- Closes the rear opening in the roof of a robot's right-hand electronics pod, and carries an emergency stop button and a rod antenna.
- Datum: the lid's rear inner corner, x forward, y outward. The space for it is 486 x 200 mm.
- M5 threads in the roof at x 12, 241 and 470, each at y 12 and 186. The roof opening runs from x 24 to 458 and y 24 to 174.
- The lid rests on 4 mm of squeezed foam, with spacers at the screws.
- Button: 22 mm type to IEC 60947, head 36 mm, contact block 30 x 38 mm below. It must be reached from behind and from the side.
- Antenna: 16 mm thread, 30 mm foot, 268 mm tall, nut 21 mm across flats.
- At least 50 mm free between the two, for a gloved hand.
- Ten a year, used outdoors.

The button is struck in a hurry and branches pull at the antenna, so the plate must be stiff near both. I use flat 3 mm 5052, laser-cut to 482 x 198 mm with 10 mm corners.

Both holes lie near the screwed rear edge, where the plate gives least: the antenna's 16.3 mm hole at (53, 42), the button's 22.3 mm hole at (57, 134). There the contact block and the antenna's nut still pass inside the roof opening. The centres are 92 mm apart, which leaves 59 mm between button head and antenna foot.

Six 5.5 mm holes take the M5 screws. The plate has no folded rim: it lies flat on the foam, and the screws at the corners and at mid-length press it down.

The model, in CadQuery:

```python
"""Right rear lid. x runs forward and y outward from the robot's middle, so z points down, from the lid's top face; the lid's rear inner corner is at (-540, 348)."""

import cadquery as cq

T3 = 3.04
CLEAR = {4: 4.5, 5: 5.5, 6: 6.6, 8: 9, 10: 11}  # clearance holes, ISO 273
LID_Y = (348, 546)
LID_R = 10
REAR_LID = (-540, -58)
LID_EDGE = 12
ANTENNA = (-487, 390)
STOP = (-483, 482)


def lid_screws(span, count):
    xs = [span[0] + LID_EDGE + k * (span[1] - span[0] - 2 * LID_EDGE) / (count - 1) for k in range(count)]
    return [(x, y) for x in xs for y in (LID_Y[0] + LID_EDGE, LID_Y[1] - LID_EDGE)]


def lid_plate(span, *holes):
    """holes: (diameter, places)."""
    plate = (
        cq.Workplane("XY")
        .box(span[1] - span[0], LID_Y[1] - LID_Y[0], T3, centered=False)
        .edges("|Z")
        .fillet(LID_R)
        .translate((span[0], LID_Y[0], 0))
    )
    for d, spots in holes:
        plate = plate.cut(cq.Workplane("XY").pushPoints(spots).circle(d / 2).extrude(T3))
    return plate


def make_right_rear_lid():
    return lid_plate(REAR_LID, (CLEAR[5], lid_screws(REAR_LID, 3)), (16.3, [ANTENNA]), (22.3, [STOP]))  # IEC 60947 hole for a 22 mm button


result = make_right_rear_lid()
```
